- A lifter's handle slides in and out by 305 mm on two stainless tubes of 30. This piece guides one of them at the mouth of its rail.
- Datum: the tube's axis.
- Rail: steel box tube, at its smallest 60.1 wide and 33.1 high inside, with corners to R2.8. Its floor lies 17 below the axis.
- It is held between a front plate and a block behind it by four M4 screws at 24 to each side, 8 above and below the axis.
- Load: up to 2.1 kN downward, when someone leans 300 N on one grip of the drawn-out handle.
- No lubrication; water and stone dust.
- 600 a year.

Acetal slides dry on stainless steel, takes up little water and mills cleanly, so it needs neither grease nor a separate liner.

The piece is 25 long. Under the worst load the pressure is 2100 / (25 x 30) = 2.8 N/mm², low for acetal. The bore of 30.3 leaves the tube 0.3 of play.

Outside it is 58 x 33 and lies on the rail's floor, which backs the 1.85 mm web under the bore when the handle is pressed down. Chamfers of 2.5 keep it off the rail's rounded corners. Above the bore only 0.85 mm is left: the rail's height allows no more, and this is the weak place when the handle is lifted.

Four plain 4.5 holes let the clamping screws through. The ring is closed, so a worn bearing comes off only over the tube's end.

CAD program (OpenSCAD, mm):

```openscad
// Tube bearing.

$fn = 96;

sides = [-1, 1];
clear_4 = 4.5;  // clearance hole for an M4 screw
rail_h = 38;
rail_wall = 2;
insert_w = 58;
insert_h = 33;
insert_edge = 2.5;
insert_low = rail_wall - rail_h / 2;  // the bearing lies on the rail's floor
insert_high = insert_low + insert_h;
bearing_l = 25;
bearing_bore = 30.3;
end_screws = [48, 16];

// Extrudes an (x, z) profile from y = 0 to y = length.
module along_y(length) {
    translate([0, length, 0])
        rotate([90, 0, 0])
            linear_extrude(length)
                children();
}

// Fits into a rail and lies on its floor; in (x, z). edge: its chamfers.
module insert_section(width = insert_w, edge = insert_edge) {
    half = width / 2;
    polygon([
        [edge - half, insert_low],
        [half - edge, insert_low],
        [half, insert_low + edge],
        [half, insert_high - edge],
        [half - edge, insert_high],
        [edge - half, insert_high],
        [-half, insert_high - edge],
        [-half, insert_low + edge]
    ]);
}

module tube_bearing() {
    along_y(bearing_l)
        difference() {
            insert_section();
            circle(d = bearing_bore);
            for (a = sides, b = sides)
                translate([a * end_screws[0] / 2, b * end_screws[1] / 2])
                    circle(d = clear_4);
        }
}

tube_bearing();
```
